A roll joint in a robot's arm has its cable running through the middle of a fast motor. Something must keep the two apart, and also carry the encoder ring that reads the joint's slow output angle. Take the reducer's output face as z = 0, with the motor toward −z.

The output has a 30 mm bore, 8 deep, to which the part is bonded. In front of it the next piece leaves a 36 mm hole. Behind, the motor's shaft turns at about 670 rpm with a 36.5 mm bore. A ball bearing 30 × 42 × 7 sits in that shaft from z = −99.5 to −92.5. The encoder ring, bore 30, lies from z = −132.5 to −128.5 and must run true.

Through the middle goes a 5.6 mm cable, held by a rubber grip made for a 26 mm bore. The only load is bearing drag. 20 a year.

It has to be straight and true over 135 mm but carries next to nothing, so I turn it from hollow 6061-T6 bar. Drawn tube would be cheaper, yet not round enough for the encoder.

The outside is 29.97 mm throughout, a sliding fit for glue in the output, the bearing and the encoder ring. With 26 mm inside for the cable's grip, the wall is 2 mm. Chuck jaws would squeeze that out of round, so the bar is bored first and gripped on spare stock beyond the flange, with a centre in the tail's mouth while the outside is finished. It stands 3 mm clear of the spinning shaft.

A flange 35 across and 2.5 thick lies on the output's face. It sets the depth while the glue cures and fits the 36 mm hole in front. The tail ends level with the encoder ring. Both mouths are chamfered, 1 mm at the flange and 0.5 at the tail, so that the cable isn't cut as the joint turns.

CAD program (build123d, mm):

```python
"""Cable tube 32. z = 0 lies 25 mm behind the reducer's output face, toward the motor."""

import math
from types import SimpleNamespace as Sizes
from build123d import *

BIG = Sizes(size=40, kit=40, od=175, flange=14, pcd=158, screw=6, body=140, pilot=147, depth=40, out=30, bore=46, shaft=55, out_d=118, out_pcd=88, out_screw=6, in_d=64, in_end=48,
            motor=115, stack=30, gap=87, rotor=70, coil=6.5, journal=60, bearing=(78, 10), brake=(110, 18), brake_pcd=96, tube=(40, 2), tube_bearing=(52, 7), dowel=(8, 20), skirt=170, band=182, neck=168)
MID = Sizes(size=32, kit=32, od=147, flange=11, pcd=132, screw=5, body=115, pilot=122, depth=32.5, out=25, bore=36, shaft=44, out_d=97, out_pcd=72, out_screw=5, in_d=54, in_end=40.5,
            motor=85, stack=26, gap=63, rotor=51, coil=5.5, journal=45, bearing=(58, 7), brake=(90, 16), brake_pcd=76, tube=(30, 2), tube_bearing=(42, 7), dowel=(6, 16), skirt=142, band=154, neck=142)
SMALL = Sizes(size=25, kit=25, od=115, flange=9, pcd=102, screw=4, body=90, pilot=95, depth=27.5, out=21, bore=29, shaft=35, out_d=76, out_pcd=57, out_screw=4, in_d=42, in_end=34.5,
              motor=70, stack=18, gap=51, rotor=40, coil=5, journal=35, bearing=(47, 7), brake=(84, 14), brake_pcd=66, tube=(25, 1.5), tube_bearing=(32, 4), dowel=(4, 12), skirt=117, band=132, neck=120)
CUP45 = Sizes(**{**vars(BIG), **dict(size="45C", od=180, pcd=164, body=148, pilot=155, out=37, out_d=124, out_pcd=96, out_screw=8, motor=140, gap=104, skirt=177)})
CUP40 = Sizes(**{**vars(MID), **dict(size="40C", od=160, pcd=146, body=128, pilot=135, out=29, out_d=105, out_pcd=80, out_screw=6, motor=115, gap=87, skirt=157)})
for s in (BIG, MID, SMALL, CUP45, CUP40):
    s.stack_top = -s.in_end - 3
    s.stack_end = s.stack_top - s.stack
    s.wall = s.stack_end - s.coil - 1.5
    s.tube_seat = s.wall + 2
    s.tail = s.wall - s.bearing[1] - 3
    s.brake_end = s.tail - s.brake[1]


def profile(points, plane=Plane.XY):
    """A face through corner points. A third number rounds that corner or, if negative, chamfers it."""
    spots, corners = [Vector(p[0], p[1]) for p in points], []
    for k, p in enumerate(points):
        here, size = spots[k], p[2] if len(p) > 2 else 0
        back, on = (spots[k - 1] - here).normalized(), (spots[(k + 1) % len(spots)] - here).normalized()
        half = math.radians(back.get_angle(on)) / 2
        leg = size / math.tan(half) if size > 0 else -size
        middle = here + (back + on).normalized() * (size / math.sin(half) - size) if size > 0 else None
        corners.append((here + back * leg, middle, here + on * leg))
    edges = []
    for (a, middle, b), following in zip(corners, corners[1:] + corners[:1]):
        if (a - b).length > 1e-6:
            edges.append(Edge.make_three_point_arc(a, middle, b) if middle else Edge.make_line(a, b))
        if (b - following[0]).length > 1e-6:
            edges.append(Edge.make_line(b, following[0]))
    return plane * Face(Wire(edges))


def turn(points, mode=Mode.ADD, plane=Plane.XZ):
    """Revolves (radius, height) points about the plane's upright axis."""
    revolve(profile(points, plane), Axis(plane.origin, plane.y_dir), mode=mode)


s = MID

inner, r, end = s.tube[0] / 2 - s.tube[1], s.tube[0] / 2 - 0.015, s.brake_end - 5
with BuildPart() as tube:
    turn([(inner, end, -0.5), (r, end, -0.5), (r, s.out), (s.bore / 2 - 0.5, s.out), (s.bore / 2 - 0.5, s.out + 2.5, -0.5), (inner, s.out + 2.5, -1)])

result = tube.part
```
